- Closes the inboard end of a drone's motor pod and carries two strobe lamps.
- Datum: the arm's axis on the pod's end face, which is 100 mm high and 120 wide.
- A round collar, 72 mm across, with flats 68 mm apart above and below, comes out through the middle. A bolt through it stands 34 mm from the face, its head 15 mm over the corners; the cover goes on before that bolt.
- M4 threads in the face: 10 mm below the axis, 52 mm to each side.
- Strobes, 44 high by 13 wide, are centred 19 mm above the axis and 45 mm to each side. Their leads leave the face 8 mm up and 43 mm out.
- Only rain, rotor wash and handling load it.
- 240 needed a year.

Nothing here carries load, and 240 a year is few for a mould, so the cover is sintered in black PA12. That also allows deep screw wells with no draft.

It is a 2 mm hood that starts flush with the pod and narrows to 88 by 114 mm. The bolt's head begins 26.5 mm from the face; I stop at 24 mm, so a socket wrench still gets on. The middle hole is 73 mm, which clears the collar's round sides by 0.5 mm and its flats by up to 2.5 mm.

Two 13 mm bosses run the full depth, and stand 1.5 mm out of the hood's sides at its narrow end. The screw heads sit in wells 6 mm from the pod, so short M4 by 12 screws will do, and the boss takes the clamping instead of the thin hood. Flat lands beside the collar take the glued strobes, each over a 6 mm hole for its lead.

The model, in FreeCAD:

```python
"""Rear cover."""

import FreeCAD as App
import Part
from FreeCAD import Vector
import math

LEAD_IN = 0.5  # gap round the collar
CLEAR = {3: 3.4, 4: 4.5, 5: 5.5, 6: 6.6, 8: 9}  # clearance holes by thread
COVER_WALL = 2
COLLAR_D = 72
POD_W = 120
POD_H = 100
POD_R = 8
POD_SCREW_Y = 52
REAR_COVER_L = 24
REAR_SCREW_Z = -10
COVER_SEAT = 6
LAMP_WAY_Y = 43
LAMP_WAY_Z = 8
LAMP_WAY_D = 6


def rounded_rectangle(length, width, radius, z):
    """A wire centred on the z axis, length along x and width along y."""
    x, y = length / 2, width / 2
    a, b = x - radius, y - radius
    m = radius * math.sqrt(0.5)
    return Part.Wire([
        Part.LineSegment(Vector(-a, -y, z), Vector(a, -y, z)).toShape(),
        Part.Arc(Vector(a, -y, z), Vector(a + m, -b - m, z), Vector(x, -b, z)).toShape(),
        Part.LineSegment(Vector(x, -b, z), Vector(x, b, z)).toShape(),
        Part.Arc(Vector(x, b, z), Vector(a + m, b + m, z), Vector(a, y, z)).toShape(),
        Part.LineSegment(Vector(a, y, z), Vector(-a, y, z)).toShape(),
        Part.Arc(Vector(-a, y, z), Vector(-a - m, b + m, z), Vector(-x, b, z)).toShape(),
        Part.LineSegment(Vector(-x, b, z), Vector(-x, -b, z)).toShape(),
        Part.Arc(Vector(-x, -b, z), Vector(-a - m, -b - m, z), Vector(-a, -y, z)).toShape(),
    ])


def pod_cover(length, taper, screw_x):
    """A hood along z on an end of the pod bracket; its x is the pod's height."""
    lofts = []
    for wall in (0, COVER_WALL):
        sections = []
        for height, inset in ((0, 0), (0.65 * length, 0.3 * taper), (length - wall, taper)):
            sections.append(rounded_rectangle(
                POD_H - 2 * (inset + wall), POD_W - 2 * wall - inset, POD_R + inset - wall, height))
        lofts.append(Part.makeLoft(sections, True, False, False, 8))
    cover = lofts[0].cut(lofts[1])

    screws = [Vector(screw_x, y, 0) for y in (-POD_SCREW_Y, POD_SCREW_Y)]
    cover = cover.fuse([Part.makeCylinder(6.5, length, p) for p in screws]).removeSplitter()
    for p in screws:
        cover = cover.cut(Part.makeCylinder(CLEAR[4] / 2, length + 2, p - Vector(0, 0, 1)))
        cover = cover.cut(Part.makeCylinder(4.2, length - COVER_SEAT + 1, p + Vector(0, 0, COVER_SEAT)))
    return cover


cover = pod_cover(REAR_COVER_L, 6, REAR_SCREW_Z)
cover = cover.cut(Part.makeCylinder(COLLAR_D / 2 + LEAD_IN, REAR_COVER_L + 2, Vector(0, 0, -1)))
for y in (-LAMP_WAY_Y, LAMP_WAY_Y):
    cover = cover.cut(Part.makeCylinder(
        LAMP_WAY_D / 2, 2 * COVER_WALL + 1, Vector(LAMP_WAY_Z, y, REAR_COVER_L - 2 * COVER_WALL)))

result = cover
Part.show(result)
```
